While a hand bender forms 19.05 mm soft copper tube, this part holds the tube's tail against swinging outward. It turns on a screw with a 14.94 mm shoulder, whose length will follow your part. Take the screw's axis as datum. The tube runs parallel to it, 76.2 mm away, and pulls straight outward with up to 1.8 kN.

The tube must go in and out from the front, so the part has to swing wholly behind it. For that the user rolls the tube inward until its outer side is 82.1 mm from the datum. A step of the frame lies 25 mm behind the line from screw to tube and reaches 25 mm to each side of the screw; use it as the stop both ways. Soft copper must not be dented. Site use, 4,000 a year.

A flat J does the job: it passes behind the tube, round its outside and ends in front. It is laser cut from 6 mm C45 plate, with the eye reamed to 15 mm and zinc plated, since this volume hardly pays for a blanking die.

The throat has a 10 mm radius and runs 44° round the front, so the tube lies in a cradle and not on an edge. Beyond it the lip follows an arc of 82.8 mm about the screw and clears the rolled-in tube by 0.7 mm.

The band behind the tube is 17 mm wide and 18.5 mm off the line of pull: 33 N m gives 115 MPa in bending and 18 MPa in tension. The inner curve raises this to about 200 MPa, an estimate, against a yield of 340 MPa.

A tail meets the step 1.5° past shut, so the tube itself centres the hook. Swung back 28°, the shank meets the step's corner.

CAD program (CadQuery, mm):

```python
"""Hook. A J that passes behind the tube, round its outside, and ends in front of it."""

import math

import cadquery as cq

LUG_STEP = 25
HOOK_T, EYE_R, BOW_R, BOW_REACH = 6, 13, 23, 98
EYE_D, THROAT_R, SHANK_W, BOW_W, HOOK_BLEND = 15, 10, 20, 17, 10
THROAT_REACH, THROAT_WRAP = 86, 50  # the throat runs on round the front of the 3/4 inch tube and cradles it, so that it does not dent it
CRANK_BACK, CRANK_FRONT = (39, 55), (41, 64)  # where each edge of the shank cranks round behind the tube
LIP_ARC, LIP_W, TIP_R = 20, 7, 3  # beyond the throat the lip follows an arc about the screw and curls no further in
TAIL_AT, TAIL_R, HOOK_OVER = 15, 5, 1.5  # the tail meets the lug's step just past shut, so that the tube centres the hook


def swing(radius, angle, x=0):
    """The point at a radius about (x, 0), turned by an angle from the -x direction."""
    return x - radius * math.cos(math.radians(angle)), -radius * math.sin(math.radians(angle))


def upright_at(*points):
    """A filter for the upright edges that stand on the given points."""
    return lambda edge: any(math.hypot(edge.Center().x - x, edge.Center().y - y) < 0.01 for x, y in points)


half = SHANK_W / 2
tail_length = math.hypot(TAIL_AT, LUG_STEP - TAIL_R)
tail_angle = math.degrees(math.atan2(LUG_STEP - TAIL_R, TAIL_AT)) - HOOK_OVER
tail_middle = swing(-tail_length / 2, tail_angle)
throat, crown = (THROAT_R - THROAT_REACH, THROAT_R), (BOW_R - BOW_REACH, THROAT_R + BOW_W)
brow = swing(THROAT_R, THROAT_WRAP, throat[0])
brow_reach, brow_angle = math.hypot(*brow), math.degrees(math.atan2(-brow[1], -brow[0]))
lip, tip = (swing(radius, LIP_ARC) for radius in (brow_reach, brow_reach + LIP_W))
back = [(-CRANK_BACK[0], half), (-CRANK_BACK[1], crown[1])]
front = [(-CRANK_FRONT[1], THROAT_R), (-CRANK_FRONT[0], -half)]

hook = (
    cq.Workplane("XY")
    .moveTo(0, half)
    .lineTo(*back[0])
    .lineTo(*back[1])
    .lineTo(*crown)
    .tangentArcPoint((-BOW_REACH, crown[1] - BOW_R), relative=False)
    .tangentArcPoint(tip, relative=False)
    .lineTo(*lip)
    .threePointArc(swing(brow_reach, (LIP_ARC + brow_angle) / 2), brow)
    .threePointArc(swing(THROAT_R, (THROAT_WRAP - 90) / 2, throat[0]), throat)
    .lineTo(*front[0])
    .lineTo(*front[1])
    .lineTo(0, -half)
    .close()
    .extrude(HOOK_T)
)
hook = hook.edges("|Z").filter(upright_at(*back, *front)).fillet(HOOK_BLEND)
hook = hook.edges("|Z").filter(upright_at(lip, tip, brow)).fillet(TIP_R)

eye = cq.Workplane("XY").circle(EYE_R).extrude(HOOK_T)
tail = (
    cq.Workplane("XY")
    .pushPoints([tail_middle])
    .slot2D(tail_length + 2 * TAIL_R, 2 * TAIL_R, tail_angle)
    .extrude(HOOK_T)
)
hook = hook.union(eye).union(tail)
hook = (
    hook.edges("|Z")
    .filter(lambda edge: abs(edge.Center().y) > 1 and math.hypot(edge.Center().x, edge.Center().y) < EYE_R + 1)
    .fillet(TIP_R)
)

result = hook.faces(">Z").workplane(origin=(0, 0, 0)).hole(EYE_D)
```
